- Holds one end of a taut steel wire beside a crane bridge; a coiled air hose slides along the wire.
- Fixed to the end of an M16 tie rod that stands 77 mm out from the last nut on the bridge. A lock nut 14.8 mm high shares that length.
- The wire crosses the line of the rod at right angles, 92 mm beyond the rod's tip.
- The wire ends in an eye bolt with an M10 stud, 17 mm long. On one of the two arms a 4 mm hose tab sits under the eye.
- Wire pull: 200 N, square to the rod.
- Indoors, overhead; 120 a year.

The simplest arm carries on the line of the rod, so I make it a 25 mm square S235 bar, 132 mm long, sawn, drilled and tapped. The flat sides give the eye bolt a seat, and a spanner can hold the arm while the lock nut is tightened.

One end is tapped M16, 29 mm deep. The rod enters 25 mm, which leaves thread to spare for setting the arm's direction. The M10 hole goes straight through, 117 mm from that end, so the eye can be fitted from either side and one piece serves both ends of the wire.

The 200 N pull bends the bar with 200 N × 117 mm = 23 N m. At the tapped end that is about 10 MPa. Zinc plating protects it without filling the threads as paint would.

The model, in CadQuery:

```python
"""Wire arm. Screws onto the end of a tie rod."""

import cadquery as cq

PITCH = {3: 0.5, 4: 0.7, 5: 0.8, 6: 1, 8: 1.25, 10: 1.5, 12: 1.75, 16: 2, 20: 2.5}
BRIDGE_X = 265
BRIDGE_GAUGE = 650
RIGHT_X = BRIDGE_X + BRIDGE_GAUGE / 2
TIE_ROD, TIE_OVERHANG = 875, 85
BRIDGE_WIRE_X = -292
WIRE_ARM, WIRE_ARM_L, WIRE_ARM_THREAD = 25, 132, 25
WIRE_ARM_X = RIGHT_X + TIE_OVERHANG - TIE_ROD + WIRE_ARM_THREAD


def blind_thread(wp, d, depth):
    """A tapped hole, with its core drilled three pitches deeper."""
    return wp.cboreHole(round(d - PITCH[d], 1), d, depth, depth + 3 * PITCH[d])


arm = (
    cq.Workplane("XY")
    .box(WIRE_ARM_L, WIRE_ARM, WIRE_ARM, centered=(False, True, True))
    .translate((-WIRE_ARM_L, 0, 0))
)
arm = blind_thread(
    arm.faces(">X").workplane(origin=(0, 0, 0)), 16, WIRE_ARM_THREAD + 4
)
arm = (
    arm.faces(">Y")
    .workplane(origin=(BRIDGE_WIRE_X - WIRE_ARM_X, 0, 0))
    .hole(10, WIRE_ARM)
)

result = arm
```
